Each cable connector of an outdoor fuse cutout has a fixed jaw and a loose upper jaw, drawn together by one 3/8 inch bolt. Design the loose jaw. The datum is the bolt's axis at the fixed jaw's face; y runs across the conductors.

- The fixed jaw has two grooves: at y = −9.4, radius 4.5 mm, sunk 1.5 mm; and at y = 12.5, radius 7.5 mm, sunk 2.7 mm.
- They take stranded conductors of 13 to 44 mm² (up to 8.6 mm thick) and 34 to 127 mm² (up to 14.6 mm). Only one is fitted at a time, and it must be gripped firmly with the other groove empty.
- Horns 9.5 mm high stand on the fixed jaw in pairs: 12.4 mm apart from y = −17.6 to −14, and 17.4 mm apart from y = 20.3 to 24. They may keep the loose jaw from turning.
- The bolt ends at least 37.8 mm above the face. Lock washer and nut take 10.7 mm, and must sit square at every conductor size.
- 40,000 a year, for 30 years in rain.

A flat jaw on a single conductor would tip and bend the bolt. This one is meant to tip: it rocks until its far end bears on the fixed jaw. With the thickest conductor that takes about 18°, from (14.6 − 2 × 2.7) mm of lift over 29 mm.

Two shapes allow it. The back is a round crown of 14 mm radius, centred on the bolt at the jaw's face, so its top stays square under the nut. The bolt's hole is a slot, 16.6 mm long below and about 19 mm above.

The grooves mirror those of the fixed jaw. Together they are 3 and 5.4 mm deep, less than the thinnest conductor of each range, so the jaws grip before they meet. Narrow tongues at both ends, 11 and 16 mm wide, stand between the horns, and at every conductor size at least one of them stops the jaw from turning.

Crown, grooves and slot come straight from a sand mould with 2° of draft. Aluminium bronze is strong and withstands weather, and tin plating protects the joint with the conductor.

The part in CadQuery (millimetres):

```python
"""Keeper. A rocker: on one conductor it tilts until its far end bears, and the nut stays on top of its round crown."""

import cadquery as cq

DRAFT = 2
SQUARE_HOLE = 10.3
KEEPER_H = 14
GROOVES = ((-9.4, 4.5, 1.5), (12.5, 7.5, 2.7))
KEEPER_PLAN = [(-2.25, -12.45), (2.25, -12.45), (12, -9), (13.5, 14.5), (5.25, 21.25),
               (-5.25, 21.25), (-13.5, 14.5), (-12, -9)]  # the wide middle, its ends inside the nose and the tail
KEEPER_SLOT = ((-7.6, 9), (-8.4, 11.2))  # the slot's ends below and above: the keeper rocks up to 18 degrees on the nose and 10 on the tail


def raised(sketch, y=0):
    """A sketch centred at y, extruded past the crown and leaning in by the draft."""
    return cq.Workplane("XY", origin=(0, y, 0)).placeSketch(sketch).extrude(KEEPER_H + 1, taper=DRAFT)


def slot_section(z, width, y0, y1):
    section = cq.Sketch().rect(width, y1 - y0).vertices().fillet(3)
    return section.moved(cq.Location((0, (y0 + y1) / 2, z)))


middle = cq.Sketch().polygon(KEEPER_PLAN + KEEPER_PLAN[:1]).vertices().fillet(3)
nose = cq.Sketch().rect(11, 22).vertices("<Y").fillet(1.5)
tail = cq.Sketch().rect(16, 24).vertices(">Y").fillet(2)
part = raised(middle).union(raised(nose, -5.5)).union(raised(tail, 11))

# round crown between flat shoulders
back = (
    cq.Workplane("YZ")
    .circle(KEEPER_H)
    .extrude(2 * KEEPER_H, both=True)
    .union(cq.Workplane("XY").box(4 * KEEPER_H, 4 * KEEPER_H, 16))
)
part = part.intersect(back)

# grooves sunk into the jaw's face
for y, r, depth in GROOVES:
    part = part.cut(cq.Workplane("YZ").center(y, depth - r).circle(r).extrude(40, both=True))

slot = (
    cq.Workplane("XY")
    .placeSketch(
        slot_section(0, SQUARE_HOLE, *KEEPER_SLOT[0]),
        slot_section(KEEPER_H + 1, SQUARE_HOLE + 1, *KEEPER_SLOT[1]),
    )
    .loft()
)

result = part.cut(slot)
```
